- Closes one side of a welding robot's forearm over a long toothed belt.
- Datum: the forearm's milled side face and the wrist axis; distances run back from that axis, heights from the forearm's centreline.
- The casting's outline is 108 high (44 below, 64 above) along its middle, and ends in a radius of 50 round the wrist axis.
- Belt 9 wide, its middle 19 off the face, from the wrist axis to a motor pulley 259 back and 20 up. That pulley is 41.4 across, reaches 25.3 off the face and shifts 0.75 each way for tension. The motor's shaft, 8 across, goes through it and ends 27 off the face.
- The motor's flange, 62 square, lies on the face behind its pulley: it stands 6 off the face, its four screw heads 10.8. The wrist's pulley, 33.6 across, reaches 25.3 off the face.
- A bearing plate, 10 thick, lies on the face from 154 back to 47 ahead. It reaches from −40 to +60 at its rear and narrows to a radius of 47 round the wrist axis.
- M3 threads: in the face at 282 back, −26, and 163 back, +46; in the plate at 50 back, −33 and +39.
- Spatter, knocks against work.
- 12 a year.

The cover completes the forearm's shape: its outside continues the casting's curves, so no deep ledge catches spatter or the work. Three small ones remain: its blunt rear edge, about 4 mm high; the bearing plate's edge, which stands 1 to 2 mm outside the cover along its sides; and the cover's nose, which overhangs the plate by up to 2.6 mm. It stands 31 mm off the face, starts 319 mm behind the wrist axis and ends in the same round nose. A doubly curved shell at twelve a year is a job for PA12 powder printing, then paint.

The wall is 3 mm, and thins to about 2.1 mm where the outside climbs from the rear edge. Over the motor's pulley the inside is relieved to leave 1.5 mm, or 0.75 with the motor at either end of its shift, which matters where the outline curves in. The end of the motor's shaft has less: it stands 27 mm off the face and the shell's inside 28, which leaves 1 mm at most. The front half is cut back 10 mm so that it sits on the bearing plate and not on the casting.

Four M3 screws go down 7 mm wells and clamp 6 mm of solid plastic, so the thin shell carries no screw load.

The model, in CadQuery:

```python
"""J6 cover. x runs forward along the forearm's centreline, with the wrist axis (J5) at x = 680; the milled side face is y = -60, and the cover stands out from it toward -y; z is the height from the centreline."""

import math
import cadquery as cq

CLEAR_M3 = 3.4  # ISO 273
DRAFT = 1.5
FOREARM = 680
BELT_PITCH, BELT_W, BELT_PLANE, MOTOR_PULLEY, PULLEY_RIM, PULLEY_GAP = 3, 9, 19, 40, 1.8, 1.5
J6_BELT_LENGTH, J6_BELT_TEETH = 633, (36, MOTOR_PULLEY)
COVER_T = 3
COVER_GRIP = 6
ROLL_NOSE = 338
SIDE_Y = -60
COVER_X = 361
FORK_R = 50
FORE_ROWS = [(ROLL_NOSE, -55, 55, -55, 55, 2), (356, -53, 58, -61, 62, 2.4), (390, -48, 63, -87, 96, 4.6), (424, -44, 64, -91, 103, 5), (520, -44, 64, -91, 103, 5), (600, -47, 58, -91, 103, 5),
             (FOREARM - 15, -FORK_R, FORK_R + 1, -91, 103, 5), (FOREARM + FORK_R, -FORK_R, FORK_R, -91, 103, 5)]
FORE_MOTOR_Z = 20
CHEEK_X, CHEEK_T = 526, 10  # the side plate that carries J5's second bearing
CHEEK_Y = SIDE_Y - CHEEK_T
FRONT_BOLTS, REAR_BOLTS = [(630, -33), (630, 39)], [(398, -26), (517, 46)]
FORE_END = FOREARM + FORK_R + 10

strands = J6_BELT_LENGTH - BELT_PITCH * sum(J6_BELT_TEETH) / 2
step_down = BELT_PITCH * (J6_BELT_TEETH[0] - J6_BELT_TEETH[1]) / math.pi
span = (strands + math.sqrt(strands ** 2 - 2 * step_down ** 2)) / 4
J6_MOTOR_X = FOREARM - math.sqrt(span ** 2 - FORE_MOTOR_Z ** 2)


def block(xs, ys, zs):
    """A box between two values on each axis."""
    middle = tuple(sum(ends) / 2 for ends in (xs, ys, zs))
    return cq.Workplane(origin=middle).box(*(abs(b - a) for a, b in (xs, ys, zs)))


def rods(points, y, d, length):
    """Round bars from y toward -y, at (x, z) points."""
    return cq.Workplane("XZ", origin=(0, y, 0)).pushPoints(points).circle(d / 2).extrude(length)


def section(s, u0, u1, y0, y1, n, slope):
    """A link's outline at s: widest on the parting plane, with draft to both sides."""
    u, half, edges = (u0 + u1) / 2, (u1 - u0) / 2, []
    for high in (y1, y0):
        lean = min(slope * abs(high), 0.6 * half)
        turns = [k * math.pi / 400 for k in range(401)]
        rise = [abs(math.sin(t)) ** (2 / n) if 0 < k < 400 else 0 for k, t in enumerate(turns)]
        fine = [cq.Vector(s, high * r, u + (half - lean * r) * math.copysign(abs(math.cos(t)) ** (2 / n), math.cos(t))) for t, r in zip(turns, rise)]
        run = [0]
        for a, b in zip(fine, fine[1:]):
            run.append(run[-1] + (b - a).Length)
        points = [fine[0]]
        for k in range(1, 12):
            far = run[-1] * k / 12
            i = sum(r <= far for r in run) - 1
            points.append(fine[i] + (fine[i + 1] - fine[i]) * ((far - run[i]) / (run[i + 1] - run[i])))
        points.append(fine[-1])
        ways = [cq.Vector(0, way * high, -lean).normalized() * (run[-1] / 12) for way in (1, -1)]
        edges.append(cq.Edge.makeSpline(points, tangents=ways, parameters=list(range(13)), scale=False))
    return cq.Wire.assembleEdges(edges)


def closing(last, depth):
    """Rows that close a link's end as a barrel about y."""
    s, u0, u1, y0, y1, n = last
    u, rows = (u0 + u1) / 2, []
    for f in (1, 0.99, 0.97, 0.93, 0.87, 0.8, 0.7, 0.6, 0.5, 0.4, 0.3, 0.2, 0.12):
        fy = 1 - (1 - f) ** 4 * 0.3
        rows.append((s - depth * (1 - math.sqrt(1 - f * f)), u + (u0 - u) * f, u + (u1 - u) * f, y0 * fy, y1 * fy, n))
    return rows


def evened(rows):
    """Rows at even steps, on curves through the given ones that never overshoot them."""
    steps = [math.hypot(b[0] - a[0], max(abs(v - u) for u, v in zip(a[1:5], b[1:5]))) for a, b in zip(rows, rows[1:])]
    rates = [[(v - u) / h for u, v in zip(a, b)] for a, b, h in zip(rows, rows[1:], steps)]
    slopes = [rates[0], *([2 * p * q / (p + q) if p * q > 0 else 0 for p, q in zip(a, b)] for a, b in zip(rates, rates[1:])), rates[-1]]
    out, count = [], min(max(round(sum(steps) / 15), 16), 36)
    for i in range(count):
        s, k = i * sum(steps) / (count - 1), 0
        while k < len(steps) - 1 and s > steps[k]:
            s, k = s - steps[k], k + 1
        t, h = s / steps[k], steps[k]
        out.append([(1 + 2 * t) * (1 - t) ** 2 * a + t * (1 - t) ** 2 * h * p + t * t * (3 - 2 * t) * b + t * t * (t - 1) * h * q
                    for a, b, p, q in zip(rows[k], rows[k + 1], slopes[k], slopes[k + 1])])
    return out


def flowing(rows, end):
    """A smooth link along x through its rows, closed over the depth of its end."""
    rows = evened(rows[:-1] + closing(rows[-1], end))
    near = [(rows[max(k - 1, 0)], rows[min(k + 1, len(rows) - 1)]) for k in range(len(rows))]
    steep = [min(math.hypot(1, max(abs(b[1] - a[1]), abs(b[2] - a[2])) / (b[0] - a[0])), 4) for a, b in near]
    draft = math.sin(math.radians(DRAFT))
    return cq.Workplane(obj=cq.Solid.makeLoft([section(*r, draft * s) for r, s in zip(rows, steep)]))


def inset(rows, wall, end=0):
    """The rows of the room inside a shell; end shifts its last row."""
    shifts = [0] * (len(rows) - 1) + [end]
    return [(s + shift, u0 + wall, u1 - wall, y0 + wall, y1 - wall, n) for (s, u0, u1, y0, y1, n), shift in zip(rows, shifts)]


def pulley_r(teeth):
    return teeth * BELT_PITCH / (2 * math.pi) - 0.38


def beside(y, start):
    """All that lies outside a side face."""
    return block((start, FORE_END), (y, -130), (-80, 80))


# What the motor's pulley sweeps over the side face, with the motor anywhere in its holes
pulley_room = (
    cq.Workplane("XZ", origin=(J6_MOTOR_X, SIDE_Y, FORE_MOTOR_Z))
    .circle(pulley_r(MOTOR_PULLEY) + 2 + PULLEY_GAP)
    .extrude(BELT_PLANE + BELT_W / 2 + PULLEY_RIM + PULLEY_GAP)
    .faces("<Y").edges().fillet(PULLEY_GAP)
)

room = (
    flowing(inset(FORE_ROWS, COVER_T, -COVER_T), FORK_R - COVER_T)
    .intersect(beside(SIDE_Y + 1, COVER_X + 3 * COVER_T))
    .cut(rods(REAR_BOLTS + FRONT_BOLTS, SIDE_Y + 2, 12, 50))
)

cover = (
    flowing(FORE_ROWS, FORK_R)
    .intersect(beside(SIDE_Y, COVER_X))
    .cut(room)
    .cut(pulley_room)
    .cut(block((CHEEK_X - 0.3, FORE_END), (CHEEK_Y, 0), (-80, 80)))
)

for bolts, y in ((REAR_BOLTS, SIDE_Y), (FRONT_BOLTS, CHEEK_Y)):
    seat = y - COVER_GRIP
    cover = cover.cut(rods(bolts, seat, 7, 50)).cut(rods(bolts, seat, CLEAR_M3, -COVER_GRIP))

result = cover
```
